The tilt motion of a robot's wrist is driven from the elbow by a hollow shaft; a second shaft, an 8 mm rod, turns inside it at another speed.

Zero is the front face of the rear bearing, forward positive.
- Bearings 15 × 24 × 5 mm at −5 to 0 and at 302.5 to 307.5. The shaft must locate both from between them.
- Belt pulley with 15 mm bore and 3 mm keyway at −29.2 to −9.3.
- Gear with 12 mm bore, pressed on, at 312.5 to 321.5. The shaft ends flush with it.
- The rod runs in bushes 10 mm outside and 10 mm long, one flush in each end.
- Between the bearings the shaft passes a 24.5 mm bore.

Peak torque is 2.7 N m at up to 720 rpm, reversing. Wind-up shows at the tool. 1,000 a year.

Drilling 351 mm deep for the rod would be slow, so I start from drawn C45 tube, 17 mm outside and 9 mm inside. Only its ends are turned.

The full 17 mm between the bearings forms both shoulders and keeps the shaft stiff. Over 330 mm, 2.7 N m twists it by about 1.5 mrad, before the wrist's gears reduce that. The ends step down to ground 15 mm journals, and in front to a 12.025 mm seat for the gear.

Each end is bored to 10 mm, 11 mm deep, for a bush. Under the gear that leaves a 1 mm wall, the weakest section: 2,720 × 6 / 1,054 = 15 MPa.

The keyway starts 1 mm beyond the rear bush's bore, so the two never meet. A key of 3 × 3 × 8 mm, smaller than the standard gives for 15 mm, leaves 1.2 mm below it.

The part in CadQuery (millimetres):

```python
"""Drive tube. z runs forward along its axis; the brief's zero, the front face of the rear bearing, is at z = -94."""

import cadquery as cq

LEAD_IN = 0.5
EDGE = 0.3
TUBE_SEAT = 12.025  # the ground seat that the gear's hub is pressed onto
TUBE_JOURNAL = 15.007  # the bearings' ground seat, k6
MOTOR_PLATE_AT = -94
TUBE = 17
TUBE_BORE = 9
TUBE_ENDS = (-123.5, 227.5)
BUSH_OUTSIDE = 10
BUSH_WIDTH = 10
TUBE_BEARING_AT = 208.5
KEY_WIDTH = 3
KEY_HEIGHT = 3
KEY_LENGTH = 8
KEY_MIDDLE = -107.5
KEY_FLOOR = 15 / 2 - 1.8  # DIN 6885: from the axis to the floor of the shaft's keyway
DRIVE_GEAR_WIDTH = 9
DRIVE_GEAR_AT = TUBE_ENDS[1] - DRIVE_GEAR_WIDTH

# The corners (diameter, z) of the closed half section
TUBE_PROFILE = [
    (BUSH_OUTSIDE, TUBE_ENDS[0]),
    (TUBE_JOURNAL - 2 * LEAD_IN, TUBE_ENDS[0]),
    (TUBE_JOURNAL, TUBE_ENDS[0] + LEAD_IN),
    (TUBE_JOURNAL, MOTOR_PLATE_AT),
    (TUBE, MOTOR_PLATE_AT),
    (TUBE, TUBE_BEARING_AT),
    (TUBE_JOURNAL, TUBE_BEARING_AT),
    (TUBE_JOURNAL, DRIVE_GEAR_AT - EDGE),
    (TUBE_JOURNAL - 2 * EDGE, DRIVE_GEAR_AT),
    (TUBE_SEAT, DRIVE_GEAR_AT),
    (TUBE_SEAT, TUBE_ENDS[1] - EDGE),
    (TUBE_SEAT - 2 * EDGE, TUBE_ENDS[1]),
    (BUSH_OUTSIDE, TUBE_ENDS[1]),
    (BUSH_OUTSIDE, TUBE_ENDS[1] - BUSH_WIDTH - 1),
    (TUBE_BORE, TUBE_ENDS[1] - BUSH_WIDTH - 1),
    (TUBE_BORE, TUBE_ENDS[0] + BUSH_WIDTH + 1),
    (BUSH_OUTSIDE, TUBE_ENDS[0] + BUSH_WIDTH + 1),
]

key = (
    cq.Workplane(cq.Plane(origin=(KEY_FLOOR, 0, KEY_MIDDLE), xDir=(0, 0, 1), normal=(1, 0, 0)))
    .slot2D(KEY_LENGTH, KEY_WIDTH)
    .extrude(KEY_HEIGHT)
)

result = (
    cq.Workplane("XZ")
    .polyline([(d / 2, z) for d, z in TUBE_PROFILE])
    .close()
    .revolve(360, (0, 0, 0), (0, 1, 0))
    .cut(key)
)
```
